Two thin ball bearings of 44 mm outside diameter carry the output of a knee drive, and something must keep their outer rings down in the housing. Levels are from the upper bearing's face, which stands 0.1 mm above the housing's shelf. The shelf has four M2 threads on a 24.2 mm radius, at 45° and every 90° from there. A carrier 40 mm across turns inside, and a fixed gear's collar of 56.2 mm bore stands outside. Two 2 mm pins that key the gear stand in the shelf on a 28.3 mm radius, at 0° and 180°, and reach 2.9 mm above the face. Gear teeth pass 4.4 mm above the face, so screw heads 1.6 mm high must stay below them. The wearer's leg tilts the bearings with up to 9.6 N m. Greased and enclosed; 10,000 a year.

A flat ring does this job, so it is blanked from 5052 sheet, and its four holes are drilled in a jig.

The bore is 41.5 mm. It covers the bearing's outer ring by 1.25 mm and clears the turning carrier by 0.75 mm. The outside is 54 mm, which clears the gear's pins by 0.3 mm, stays 1.1 mm inside its collar and leaves 1.6 mm of metal outside each 2.4 mm hole.

At 1.5 mm thick, ring and screw heads together stand 3.1 mm high, under the teeth at 4.4. Since the bearing stands 0.1 mm proud, the ring lands on it before it reaches the shelf, and the screws clamp the bearings.

If the ring had to take all the tilt at one edge, it would be pushed with 9.6 / 0.04275 = 225 N. Prying over its outer edge doubles that, so a single M2 screw would bear 450 / 2.07 = 217 MPa, about half the yield of a class 70 stainless screw.

The part in CadQuery (millimetres):

```python
"""Bearing retainer. Holds the outer rings of the output bearings"""

import math
import cadquery as cq

SHOULDER_D = 41.5
RETAINER_T, RETAINER_D, RETAINER_SCREW_R, RETAINER_SCREW_ANGLES = 1.5, 54, 24.2, (45, 135, 225, 315)


def polar(radius, angle):
    return radius * math.cos(math.radians(angle)), radius * math.sin(math.radians(angle))


def around(radius, angles):
    return [polar(radius, a) for a in angles]


result = (
    cq.Workplane("XY")
    .circle(RETAINER_D / 2)
    .circle(SHOULDER_D / 2)
    .pushPoints(around(RETAINER_SCREW_R, RETAINER_SCREW_ANGLES))
    .circle(2.4 / 2)
    .extrude(RETAINER_T)
)
```
